- Couples the innermost drive shaft of a robot's forearm to a splined pinion in the wrist. The wrist pulls off forward for service; the sleeve stays on the shaft.
- Datum: the shaft's front end is 0, forward positive.
- Shaft: solid steel, 17.6 mm in diameter, free for gripping from −45 to 0; the last 2 mm taper to 17.1 mm as a lead-in.
- Pinion: external involute spline, module 1, 14 teeth, 20° pressure angle, 16 mm over the tips, lying from 6 to 24.
- It turns inside a tube of 35 mm bore, and at assembly a bearing of 25 mm bore must slide over it.
- Peak torque 46 N m, 15 rated; 2,400 rpm, reversing.
- Quantity: 800 a year.

The bearing that has to pass over the sleeve limits its outside to less than 25 mm, so it is a plain 24 mm cylinder, 48 long. A flange or clamp screw would not pass.

The rear half is bored to 17.56 mm and shrunk onto the shaft over 24 mm. With 0.04 mm interference the grip is about 110 MPa. Over the 21.5 mm that the shaft's lead-in and the bore's chamfer leave, it is good for some 140 N m at a friction of 0.12, against 46 at peak.

The front half has the internal spline, 24 mm long, which covers all 18 mm of the pinion's. The flank pressure at peak is 46 N m / 7 mm over 14 teeth of 18 × 2 mm, about 13 MPa. Some 3.8 mm of wall is left outside the roots.

The spline's roots lie inside the shrink bore's diameter, so the cutting tool runs out freely into it. The sleeve is turned from 42CrMo4 bar.

The part in CadQuery (millimetres):

```python
"""Flange sleeve."""

import math
import cadquery as cq


def polar(radius, angle):
    return radius * math.cos(math.radians(angle)), radius * math.sin(math.radians(angle))


SPLINE_6 = (1, 14)
SPLINE_PLAY = 0.03
END, SHRINK, SLEEVE, PRESS, TEETH = 17.6, 0.04, 24, 24, 20
SLEEVE_GAP = 4
EDGE = 0.5


def involute(angle):
    return math.tan(angle) - angle


def half_tooth(module, teeth, radius, backlash):
    """Half the angle that a 20 degree involute tooth covers at this radius."""
    pitch, pressure = module * teeth / 2, math.radians(20)
    return math.degrees((math.pi * module - 2 * backlash) / 4 / pitch + involute(pressure) - involute(math.acos(min(1, pitch * math.cos(pressure) / radius))))


def gear_outline(module, teeth, backlash, tip, root):
    """A gear with a tooth on +x; tip and root in modules from the pitch circle."""
    pitch = module * teeth / 2
    high, low = pitch + tip * module, pitch - root * module
    foot = max(low, pitch * math.cos(math.radians(20)))
    flank = [(r, half_tooth(module, teeth, r, backlash)) for r in (foot, pitch, high)]
    wide = flank[0][1]
    outline = cq.Workplane("XY").moveTo(*polar(foot, -wide))
    for k in range(teeth):
        middle = 360 * k / teeth
        following = middle + 360 / teeth - wide
        rising = [polar(r, middle - a) for r, a in flank]
        falling = [polar(r, middle + a) for r, a in flank[::-1]]
        outline = outline.threePointArc(*rising[1:]).lineTo(*falling[0]).threePointArc(*falling[1:])
        if foot > low:
            outline = outline.lineTo(*polar(low, middle + wide)).lineTo(*polar(low, following))
        if k < teeth - 1:
            outline = outline.lineTo(*polar(foot, following))
    return outline.close()


def spline_bore(spline):
    return spline[0] * (spline[1] - 2)


length = SLEEVE_GAP + TEETH

sleeve = (
    cq.Workplane("XY", origin=(0, 0, -PRESS))
    .circle(SLEEVE / 2)
    .extrude(PRESS + length)
    .faces("<Z or >Z")
    .edges()
    .chamfer(EDGE)
    .faces("<Z")
    .workplane(origin=(0, 0, -PRESS))
    .cboreHole(spline_bore(SPLINE_6), END - SHRINK, PRESS)
)

# both ends of the splined bore, then the mouth of the press bore
sleeve = sleeve.edges(cq.selectors.RadiusNthSelector(0)).chamfer(EDGE)
sleeve = sleeve.faces("<Z").edges(cq.selectors.RadiusNthSelector(0)).chamfer(EDGE)

result = sleeve.cut(gear_outline(*SPLINE_6, -SPLINE_PLAY, 1.2, 1.1).extrude(length))
```
